Sheets like this one make up the 105 mm long iron core of an eight-pole servo rotor, pressed on a 50.05 mm shaft and turning at up to 3,000 rpm with 71.1 N m at peak. On the core lie three rows of eight magnets, each 38° wide with an inner radius of 41.53 mm, and each row is turned 5° from the next; a pole sends about 3 mWb through the core. The steps between the rows must come right in the press without measuring, and with 210 sheets to a rotor the need is 1.26 million a year.

A progressive die is the only sensible way to make over a million sheets a year. They are 0.5 mm M400-50A with bonding varnish, 83 mm across, with a 50 mm bore that is 0.05 mm tight on the shaft.

Eight ribs, 4.8 mm wide and 1 mm high, fill the gaps between magnets with about 0.13 mm to spare on each side, so they place the magnets for bonding.

Three pairs of 5 mm holes set the step. Two fixture pins pass through the whole core, using a different pair in each third. Holes only 5° apart would be 2.9 mm apart and run together. The pairs are therefore 50° apart: one pole pitch of 45° plus the 5° wanted. One sheet serves all three rows.

Half a pole's flux crosses 16.5 mm of ring, at 1.5 mWb / (0.105 × 0.0165) = 0.87 T. Beside a hole it rises to 1.24 T, still well below saturation.

The model, in FreeCAD:

```python
"""Rotor lamination."""

import math
import FreeCAD as App
import Part
from FreeCAD import Vector

LAMINATION_T = 0.5
TEETH = 12
POLES = 8
MAGNET_ROWS = 3
MAGNET_T = 6
SKEW = 360 / math.lcm(TEETH, POLES) / MAGNET_ROWS  # from row to row: the three rows' cogging cancels to 0.8 N m peak to peak, under 3% of the rated torque
ROTOR_D = 95
ROTOR_BORE = 50
ROTOR_CORE_D = ROTOR_D - 2 * MAGNET_T


def polar(radius, angle):
    return Vector(radius * math.cos(math.radians(angle)), radius * math.sin(math.radians(angle)), 0)


def bolt_circle(diameter, count, first):
    return [polar(diameter / 2, first + k * 360 / count) for k in range(count)]


PACK_TURNS = (-360 / POLES - SKEW, 0, 360 / POLES + SKEW)
ROTOR_HOLES = [place for turn in PACK_TURNS for place in bolt_circle((ROTOR_BORE + ROTOR_CORE_D) / 2, 2, -turn)]
ROTOR_HOLE_D, MAGNET_RIB = 5, (4.8, 1)


def rotor_disc():
    """A ring with a rib between each two magnets, and holes for the stacking pins."""
    core_r = ROTOR_CORE_D / 2
    half_rib = MAGNET_RIB[0] / 2
    rib_top = core_r + MAGNET_RIB[1]
    corner_r = math.hypot(rib_top, half_rib)
    root = math.degrees(math.asin(half_rib / core_r))
    corner = math.degrees(math.atan2(half_rib, rib_top))

    edges = []
    for k in range(POLES):
        angle = (k + 0.5) * 360 / POLES
        rib = [
            polar(core_r, angle - root),
            polar(corner_r, angle - corner),
            polar(corner_r, angle + corner),
            polar(core_r, angle + root),
        ]
        edges += [Part.LineSegment(a, b).toShape() for a, b in zip(rib, rib[1:])]
        # the core's rim, up to the next rib
        rim = Part.Arc(rib[-1], polar(core_r, angle + 180 / POLES), polar(core_r, angle + 360 / POLES - root))
        edges.append(rim.toShape())

    disc = Part.Face(Part.Wire(edges)).extrude(Vector(0, 0, LAMINATION_T))
    holes = [Part.makeCylinder(ROTOR_BORE / 2, LAMINATION_T + 2, Vector(0, 0, -1))]
    for place in ROTOR_HOLES:
        holes.append(Part.makeCylinder(ROTOR_HOLE_D / 2, LAMINATION_T + 2, place - Vector(0, 0, 1)))
    return disc.cut(holes)


result = rotor_disc()
Part.show(result)
```
